- Holds one fuse, 14.3 × 51 mm, and swings it 60° from upright (open) into live jaws.
- Datum: the pivot; u across the fuse, s up along it, y sideways.
- Bearings: 8.25 mm holes in the side walls, y ±11.5 to ±13.5.
- Fuse: axis at u 13.5, lower end at s −29.5; dropped in from above.
- Stop when open: rib face at u 23.2, near s −26.5.
- Stop when shut: the housing meets the handle's face at u −1.5, s 21.6 to 31.
- Sealing wire when shut: through 1.8 mm holes in the housing, at the carrier's u −8.4, s 6.8.
- Pin tying three handles: 3 mm, at u −5.3, s 23.3.
- Fixed round studs, 2.4 mm across, 12.5 mm from the pivot, from y ±9 outwards, to hold it at both ends of its swing.
- Lamp board 20.8 × 13.8 × 1 mm, front at u 1.3; lens stem 11.6 × 2.3 mm, gripping a 4.5 mm wall.
- Two live leaves, 4 mm wide, from the board to the fuse's caps: the short one touches at s 17, the long one at s −22.5. The lens's light pipe ends at u −1.3.
- Room: 23 mm wide inside, 17.5 mm at the opening, 27 mm at the handle.
- 80 N at the grip, 39 mm from the pivot.
- 690 V, warm indoor air; 150,000 a year.

One moulding joins handle, trunnions, fuse pocket and lamp chamber. Glass-filled, flame-retardant PA6 insulates and stays stiff beside a warm fuse. The mould opens across the pole; one slide draws the pocket, another the lens seat.

The pocket is 14.6 mm at its floor and widens upwards for the slide. In a body 17 mm wide, its wall thins to about 0.75 mm at the sleeve's top, which is the weak spot.

Forced past open, 80 N at 39 mm puts 80 × 39/26.5 = 118 N on the foot, so a brace ties the stop lug to the sleeve. The trunnions share 198 N over 8 × 1.7 mm each, 7 MPa.

A finger 10 mm long, tapering from 1.2 to 0.8 mm, clicks past the studs. It yields 0.6 mm, about 1 % strain.

The link pin's hole is tight only over its middle 8 mm. The back is cored out, with a wall left before the live chamber. The lens's light pipe passes this wall in a slot of about 5.4 × 2.5 mm, so the carrier must never go live without its lens.

The part in FreeCAD (millimetres):

```python
"""Carrier."""

import FreeCAD as App
import Part
from FreeCAD import Vector
from math import cos, degrees, radians, sin, tan

WALL, RIB, ROOM, DRAFT = 1.6, 1.2, 11.5, 0.6  # ROOM: half the width inside the housing
FIT = 0.1
PIVOT = (-4, 49.5)


def polar(r, angle):
    return r * cos(radians(angle)), r * sin(radians(angle))


FUSE_L = 51
FUSE_U, FUSE_S = 13.5, -29.5
SEAT_U = -1.5
EDGE_R = 0.3
SEAL = (-8.4, 6.8)
SEAL_D = 1.8
STOP_X = 19.2
BODY_Y, HANDLE_Y, FOOT_Y = 8.5, 13.2, 6
TRUNNION_D, TRUNNION_BORE = 8, 4.8
BACK_U, SEAM_U, BOX_U, BOX_S = -10.5, -1.3, 6.3, 27.5
LID_T = 1.2
LID_S = 4.6
HANDLE = [(-10.9, 16), (-10.9, 18.3), (-9.6, 18.3), (-8.9, 24.2), (-9.8, 24.9), (-7.1, 40.4), (SEAT_U, 31), (SEAT_U, 21.6)]
TIP_R = 1
GRIP_U, GRIP_Y = -5.4, 11  # finger recess under the handle
PIN = (-5.3, 23.3)
PIN_D = 3
PIN_MOUTH = 3.5
PIN_TIGHT = 0.03
PIN_LAND = 4
SLEEVE_S, SLEEVE_R, POCKET_D, FRONT_U = (-17.5, 13), 19.7, 14.6, 22.4
BODY = [(-9, -7.3), (-10, -2), (BACK_U, 5), (BACK_U, 17), (-3, 21.5), (-2, BOX_S), (4.8, BOX_S), (BOX_U, 26),
        (BOX_U, SLEEVE_S[0]), (1.3, SLEEVE_S[0]), (1.3, -3), (-2.7, -2.2)]
FOOT = [(1.3, -17), (1.3, -26.5), (4.8, -31), (21, -31), (STOP_X - PIVOT[0], -28.5), (STOP_X - PIVOT[0], -24.5), (FRONT_U, -23.5),
        (FRONT_U, 15.5), (22.1, 17), (20.5, 17), (20.5, 12), (19.5, 12), (19.5, FUSE_S), (7.2, FUSE_S), (7.2, -26), (2.8, -25), (2.8, -17)]
BRACE, LENS_WALL = (18.8, FRONT_U, -25.5, -12), 4.5
CORING = [(-8, -4.6), (-9, 4.2), (BACK_U + LENS_WALL, 4.2), (BACK_U + LENS_WALL, 14.7), (-8.5, 14.7), (-8.5, 16.5),
          (SEAM_U - RIB, 20), (SEAM_U - RIB, 0)]
CHAMBER = [(SEAM_U, 0), (SEAM_U, 26), (4.8, 26), (4.8, 21.5), (7, 21.5), (7, 14.8), (4.8, 14.8), (4.8, 2.5), (7, 2.5), (7, -2.5), (4.8, -2.5),
           (4.8, -18), (2.8, -18), (2.8, -15.5), (3.75, -14), (2.8, -12.5), (2.8, 0)]  # the ridge backs the long leaf
FINGER_ROOT, FINGER_T, FINGER_FILLET = (1.3, -16), (1.2, 0.8), 0.5
KNOB_R = 1
KNOB_AT = 10.9
KNOB_ANGLE = 235
KNOB_Y = 11
LENS_S = 12
LENS_SLOT = (11.8, 2.7)
PIPE_L = SEAM_U - BACK_U
PIPE_SLOT = 5.6
BOARD, BOARD_T, BOARD_U = (5, 25.8, -6.7, BODY_Y - LID_T - 2 * FIT), 1, 1.3

NEAR, FAR = Vector(0, -1, 0), Vector(0, 1, 0)


def side(offset=0):
    """The carrier's middle plane, moved towards the near side."""
    return App.Placement(NEAR * offset, App.Rotation(Vector(1, 0, 0), 90))


def span(x0, x1, z0, z1):
    """A rectangle by its edges."""
    return [(x0, z0), (x1, z0), (x1, z1), (x0, z1)]


def extrude_drafted(points, amount, plane, angle=DRAFT, rounds=None):
    """Extrudes a polygon, narrowing as it goes; rounds holds the radii of its round corners by index."""
    rounds = rounds or {}
    points = [Vector(*p) for p in points]
    area = sum(a.x * b.y - a.y * b.x for a, b in zip(points, points[1:] + points[:1]))
    up = Vector(0, 0, 1 if area > 0 else -1)
    rise, inset = Vector(0, 0, amount), abs(amount) * tan(radians(angle))

    corners, faces = [], []
    for i, p in enumerate(points):
        # inward normals of the two edges that meet here
        before = up.cross((p - points[i - 1]).normalize())
        after = up.cross((points[(i + 1) % len(points)] - p).normalize())
        mitre = (before + after) * (1 / (1 + before.dot(after)))
        if i in rounds:
            turn = before.cross(after)
            r = rounds[i] if turn.dot(up) > 0 else -rounds[i]
            centre = p + mitre * r
            normals = (before, (before + after).normalize(), after)
            corner = [(centre - n * r, centre - n * (r - inset) + rise) for n in normals]
            slope = Part.makeLine(*corner[0])
            faces.append(slope.revolve(centre, turn, degrees(before.getAngle(after))))
        else:
            corner = [(p, p + mitre * inset + rise)]
        corners.append(corner)

    ends = ([], [])
    for corner, following in zip(corners, corners[1:] + corners[:1]):
        (a, a1), (b, b1) = corner[-1], following[0]
        faces.append(Part.Face(Part.makePolygon([a, b, b1, a1, a])))
        for k, edges in enumerate(ends):
            if len(corner) == 3:
                edges.append(Part.Arc(*[c[k] for c in corner]).toShape())
            edges.append(Part.makeLine(corner[-1][k], following[0][k]))
    faces += [Part.Face(Part.Wire(edges)) for edges in ends]

    solid = Part.makeSolid(Part.makeShell(faces))
    solid.Placement = plane
    return solid


def round_drafted(r, length, base, axis, angle=DRAFT):
    """A round post or bore, narrowing as it goes."""
    return Part.makeCone(r, r - length * tan(radians(angle)), length, base, axis)


def fuse_pocket(top):
    """The bore for the fuse and the finger recess under the handle, up to s = top."""
    bore = round_drafted(POCKET_D / 2, top - FUSE_S, Vector(FUSE_U, 0, FUSE_S), Vector(0, 0, 1), -DRAFT)
    recess = extrude_drafted(span(GRIP_U, FUSE_U, -GRIP_Y, GRIP_Y), top - BOX_S,
                             App.Placement(Vector(0, 0, BOX_S), App.Rotation()), -DRAFT)
    return bore.fuse(recess)


def indicator_chamber():
    """Open to the far side, with a rebate for its lid."""
    plane, depth = side(-BODY_Y), BODY_Y - BOARD[2] + FIT
    chamber = extrude_drafted(CHAMBER, depth, plane)
    chamber = chamber.cut(round_drafted(TRUNNION_D / 2, depth, Vector(0, BODY_Y, 0), NEAR, -DRAFT))
    groove = (BOARD_U - BOARD_T - 2 * FIT, BOARD_U + 2 * FIT)
    for s in ((-1, BOARD[0] + 1), (BOARD[1] - 1, BOX_S)):
        chamber = chamber.cut(extrude_drafted(span(SEAM_U - 1, groove[1] + 0.9, *s), depth, plane, -DRAFT))
    chamber = chamber.fuse(extrude_drafted(span(*groove, BOARD[0] - 2 * FIT, BOARD[1] + 2 * FIT), depth, plane))
    lid = Part.makeBox(BOX_U - SEAM_U, LID_T, BOX_S - LID_S, Vector(SEAM_U, BODY_Y - LID_T, LID_S))
    return chamber.fuse(lid).removeSplitter()


def coring():
    """Hollows the carrier's back from the near side; a wall parts it from the live chamber."""
    depth = 2 * BODY_Y - WALL
    hollow = extrude_drafted(CORING, -depth, side(BODY_Y))
    return hollow.cut(round_drafted(TRUNNION_D / 2 + FIT, depth, Vector(0, -BODY_Y, 0), FAR, -DRAFT))


# x along the slot, z into the carrier
LENS_PLANE = App.Placement(Vector(BACK_U, 0, LENS_S), App.Rotation(Vector(0, 1, 0), Vector(0, 0, 1), Vector(1, 0, 0)))


def lens_seat():
    lens, pipe = (
        extrude_drafted(span(-length / 2, length / 2, -LENS_SLOT[1] / 2, LENS_SLOT[1] / 2), depth, LENS_PLANE)
        for length, depth in ((LENS_SLOT[0], LENS_WALL + 1), (PIPE_SLOT, PIPE_L + 0.5))
    )
    return lens.fuse(pipe).removeSplitter()


root, knob = Vector(*FINGER_ROOT), Vector(*polar(KNOB_AT, KNOB_ANGLE))
along = (knob - root).normalize()
thick, thin = (Vector(0, 0, 1).cross(along) * (t / 2) for t in FINGER_T)

# detent finger: its sides meet the body's wall in two filleted corners
low, high = (
    a + (b - a) * ((root.x - a.x) / (b.x - a.x))
    for a, b in ((root - along + thick, knob + thin), (root - along - thick, knob - thin))
)
body = extrude_drafted(BODY[:10] + [low, knob + thin, knob - thin, high] + BODY[10:], BODY_Y, side(),
                       rounds={10: FINGER_FILLET, 13: FINGER_FILLET})
brace = extrude_drafted(span(*BRACE), BODY_Y, side())  # ties the stop lug to the sleeve

# groove for the sealing wire
r0 = (SEAL_D + 0.5) / 2
r1 = r0 + BODY_Y * tan(radians(DRAFT))
x, s = SEAL[0] - 4, SEAL[1]
section = Part.makePolygon([Vector(x, 0, s - r0), Vector(x, 0, s + r0), Vector(x, -BODY_Y, s + r1),
                            Vector(x, -BODY_Y, s - r1), Vector(x, 0, s - r0)])
groove = Part.Face(section).extrude(Vector(4, 0, 0))
groove = groove.fuse(Part.makeCone(r0, r1, BODY_Y, Vector(SEAL[0], 0, SEAL[1]), NEAR))
carrier = body.cut(groove)

# the finger's knob reaches out to the studs
stud = round_drafted(KNOB_R + BODY_Y * tan(radians(DRAFT)), KNOB_Y, Vector(knob.x, 0, knob.y), NEAR)
foot = extrude_drafted(FOOT, FOOT_Y, side())
handle = extrude_drafted(HANDLE, HANDLE_Y, side(), rounds={0: EDGE_R, 1: EDGE_R, 4: EDGE_R, 5: TIP_R})
trunnion = round_drafted(TRUNNION_D / 2 + ROOM * tan(radians(DRAFT)), HANDLE_Y, Vector(0, 0, 0), NEAR)
for part in (brace, stud, foot, handle, trunnion):
    carrier = carrier.fuse(part).removeSplitter()

carrier = carrier.cut(round_drafted(TRUNNION_BORE / 2, HANDLE_Y - 1, Vector(0, -HANDLE_Y, 0), FAR))
# the link pin's knurl bites into this land
carrier = carrier.cut(Part.makeCylinder((PIN_D - PIN_TIGHT) / 2, PIN_LAND, Vector(PIN[0], 0, PIN[1]), NEAR))
carrier = carrier.cut(round_drafted(PIN_MOUTH / 2, HANDLE_Y - PIN_LAND, Vector(PIN[0], -HANDLE_Y, PIN[1]), FAR))

# sleeve: screens the upper jaws as it opens
sleeve_l = SLEEVE_S[1] - SLEEVE_S[0]
sleeve = Part.makeBox(FUSE_U - BOX_U + 1, BODY_Y, sleeve_l, Vector(BOX_U - 1, -BODY_Y, SLEEVE_S[0]))
half_round = Part.makeCylinder(BODY_Y, sleeve_l, Vector(FUSE_U, 0, SLEEVE_S[0]), Vector(0, 0, 1), 180)
sleeve = sleeve.fuse(half_round.rotated(Vector(FUSE_U, 0, 0), Vector(0, 0, 1), 180)).removeSplitter()
carrier = carrier.fuse(sleeve).removeSplitter()

# the way of the jaw
way = Part.makeBox(FRONT_U + 1 - FUSE_U, BODY_Y - FOOT_Y, SLEEVE_S[1] - 1, Vector(FUSE_U, -BODY_Y, 2))
way = way.cut(Part.makeCylinder(SLEEVE_R, BODY_Y + 1, Vector(0, 0, 0), NEAR))
carrier = carrier.cut(way)

carrier = carrier.fuse(carrier.mirror(Vector(0, 0, 0), Vector(0, 1, 0))).removeSplitter()
for room in (fuse_pocket(FUSE_L), indicator_chamber(), coring(), lens_seat()):
    carrier = carrier.cut(room)

result = carrier.removeSplitter()
Part.show(result)
```
